- Holds a small reflective light sensor that looks up and reports whether a wafer pod stands on its carrier.
- Sensor: can 4.7 mm across and 6 mm long, with a 3.8 mm lens standing 1 mm out of its top. It sees best at about 4 mm. Its leads leave downward, and it is fitted from below.
- Heights are under the pod's bottom, the datum. An 8 mm aluminium plate has its top at 6 mm. Its 10 mm hole is opened to 16.5 mm for the uppermost 1.2 mm.
- A 2 mm cover sheet lies on the plate, with a 14 mm opening over the hole. It goes on last.
- The pod must never touch this part. A hand may press on it with 200 N.
- Air at 18 to 30 C, wiping with alcohol.
- 150 a year, one in each machine.

The sensor's focus sets the height. A lip inside the eye stops the can 3.8 mm under the pod, close to the 4 mm at which it sees best. Above the lip the bore widens from 4 to 7 mm, which leaves the light a clear way out. The eye's top is 2 mm under the pod, so the two never touch.

Both fits are presses, without screws or glue. The sensor's pocket is 4.62 mm for a 4.7 mm can, and the seat is 10.08 mm in a 10 mm hole. Acetal gives enough for either press alone, and alcohol does not harm it. In a plain pocket, though, the two would add up: the plate's hole squeezes the seat by 0.08 mm, and a 4.62 mm pocket inside it closes by about as much, to 4.54 mm. The can would then meet 0.16 mm of interference, twice what is meant, and might be crushed or stick short of the lip. So the pocket is opened to 4.9 mm from below, up to the flange's top, 2.4 mm short of the lip. Squeezed to about 4.82 mm, this part still clears the can by 0.12 mm, and only the head, which the plate does not squeeze, grips the can. The can's top tapers over 1 mm, which leaves 1.4 mm of its full width in the grip. The part is turned, drilled and reamed from rod.

A flange of 16 x 1 mm lies in the plate's recess. It carries a pressing hand: 200 N over the ring between 10 and 16 mm is 1.6 MPa. The cover sheet laps over it with 0.2 mm to spare, so the eye cannot work its way out. The 13 mm head rises through the cover's opening.

The model, in build123d:

```python
"""Sensor eye. It holds the presence sensor just under its mouth. z = 0 is the plate's top, 6 mm under the pod's bottom, and z points up."""

from math import acos, sin, tan
from build123d import *

PLASTIC_PRESS = 0.08
EYE_D = 13
EYE_H = 4
EYE_SEAT_D = 10
EYE_SEAT_L = 7
EYE_BORE = 4
EYE_MOUTH = 7
EYE_FLANGE, EYE_RECESS = (16, 1), (16.5, 1.2)  # the carrier cover keeps the flange in its recess
EYE_SENSOR_D = 4.7
EYE_RELIEF_D = 4.9  # the pocket's width below the head, where the plate squeezes the seat
EYE_SENSOR_TOP = 2.2


def contour(*corners, mode=Mode.ADD):
    """A closed outline through corners (u, v) or (u, v, radius)."""
    points, edges, ends = [Vector(c[0], c[1]) for c in corners], [], []
    for k, (corner, point) in enumerate(zip(corners, points)):
        if len(corner) == 2:
            ends.append((point, point))
            continue
        back, ahead = ((points[n % len(points)] - point).normalized() for n in (k - 1, k + 1))
        half, r = acos(back.dot(ahead)) / 2, corner[2]
        ends.append((point + back * (r / tan(half)), point + ahead * (r / tan(half))))
        edges.append(Edge.make_three_point_arc(ends[-1][0], point + (back + ahead).normalized() * (r / sin(half) - r), ends[-1][1]))
    edges += [Edge.make_line(a[1], b[0]) for a, b in zip(ends, ends[1:] + ends[:1]) if (a[1] - b[0]).length > 1e-6]
    face = Face(Wire(edges))
    add(face if face.normal_at().Z > 0 else -face, mode=mode)


def turned(*corners, at=Location(), mode=Mode.ADD):
    """A body of revolution about the z axis of a place, from corners (diameter, z) or (diameter, z, radius)."""
    with BuildSketch(Plane.XZ, mode=Mode.PRIVATE) as section:
        contour(*[(c[0] / 2, *c[1:]) for c in corners])
    add(at * Solid.revolve(section.sketch.face(), 360, Axis.Z), mode=mode)


seat, floor, (flange, thick), pocket = EYE_SEAT_D + PLASTIC_PRESS, -EYE_RECESS[1], EYE_FLANGE, EYE_SENSOR_D - PLASTIC_PRESS
with BuildPart() as p:
    turned((EYE_RELIEF_D, -EYE_SEAT_L), (EYE_SEAT_D - 0.6, -EYE_SEAT_L), (seat, 1 - EYE_SEAT_L), (seat, floor), (flange, floor), (flange, floor + thick),
           (EYE_D, floor + thick), (EYE_D, EYE_H, 1), (EYE_MOUTH, EYE_H), (EYE_BORE, EYE_H - (EYE_MOUTH - EYE_BORE) / 2), (EYE_BORE, EYE_SENSOR_TOP), (pocket, EYE_SENSOR_TOP),
           (pocket, floor + thick), (EYE_RELIEF_D, floor + thick))  # only the head grips the can

result = p.part
```
